This upright wall divides a tow tractor's battery bay from its drive bay and is welded into the chassis; 200 are needed a year. Measured from the floor on the centre line (x across, z up), it reaches from z 60 to a lid whose underside has a radius of 1,998 mm about z −1,050, between doors at x ±392. It holds six battery rollers, their axles tapped M8, at x ±60, ±185 and ±285, z 108, with 240 N on each; an electronics plate by M8 screws at x ±350, z 470 and 810; and a battery socket by M6 screws at x −122 and −94, z 867. Cable bushes of 40 mm sit at (−135, 102), (−40, 856), (15, 878) and (80, 900). Up to z 755 the battery slides past 3 mm behind the wall.

The battery slides past only 3 mm behind the wall, which leaves the electronics plate's lower screws no room for nuts, so all four go into threads in the wall itself. I choose 10 mm S235, which welds well and gives an M8 thread 1.25 diameters of hold. The socket's M6 holes are tapped too. The rollers bring their own threads, so their six holes are 9 mm clearance holes, with the screws put in from the drive side.

One laser cut makes the outline and every hole, and no bend is needed. The top edge follows the lid's 1,998 mm radius, so the lid lies on it along its whole width. The sides run straight to x ±392, where the doors close against them. The tightest place is between the bush holes at (−40, 856) and (15, 878): their centres are 59 mm apart, which leaves 19 mm of steel.

The part in FreeCAD (millimetres):

```python
"""Front bulkhead, drawn lying flat: y here is the brief's height z, and the thickness runs along z from the battery's side (z = 0) to the drive side."""

import FreeCAD as App
import Part
from FreeCAD import Vector

SIDES = (-1, 1)


def grid(us, vs):
    return [(u, v) for u in us for v in vs]


def both(*values):
    return [s * v for v in values for s in SIDES]


def around(centre, spots):
    return [(centre[0] + u, centre[1] + v) for u, v in spots]


CLEAR = {3: 3.4, 4: 4.5, 5: 5.5, 6: 6.6, 8: 9, 10: 11, 12: 13.5, 16: 17.5}  # ISO 273, medium
HALF = 395
WALL = 10
FLOOR_Z = 60
CROWN_Z = 950
CROWN_R = 2000
LID_T = 2
DOOR_T = 3
DOOR_IN = HALF - DOOR_T
HARNESS = (-135, 102)
BUSH_D = 40
BAY_HOLES = [(-40, 856), (15, 878), (80, 900)]  # battery plus, minus, console lead
ROLLER_X = both(60, 185, 285)
ROLLER_Z = 108
SOCKET = (-130, 867)
SOCKET_SCREWS = [(8, 0), (36, 0)]
POWER_SCREWS = grid(both(350), (470, 810))


def holes(diameter, spots):
    return [Part.makeCylinder(diameter / 2, WALL + 2, Vector(x, y, -1)) for x, y in spots]


crown = Part.makeCylinder(CROWN_R - LID_T, WALL, Vector(0, CROWN_Z - CROWN_R, 0))
plate = Part.makeBox(2 * DOOR_IN, CROWN_Z - FLOOR_Z, WALL, Vector(-DOOR_IN, FLOOR_Z, 0))
bulkhead = plate.common(crown)

bulkhead = bulkhead.cut(
    holes(CLEAR[8], grid(ROLLER_X, [ROLLER_Z]))
    + holes(BUSH_D, [HARNESS])
    + holes(BUSH_D, BAY_HOLES)
    + holes(8, POWER_SCREWS)
    + holes(6, around(SOCKET, SOCKET_SCREWS))
)

result = bulkhead.removeSplitter()
Part.show(result)
```
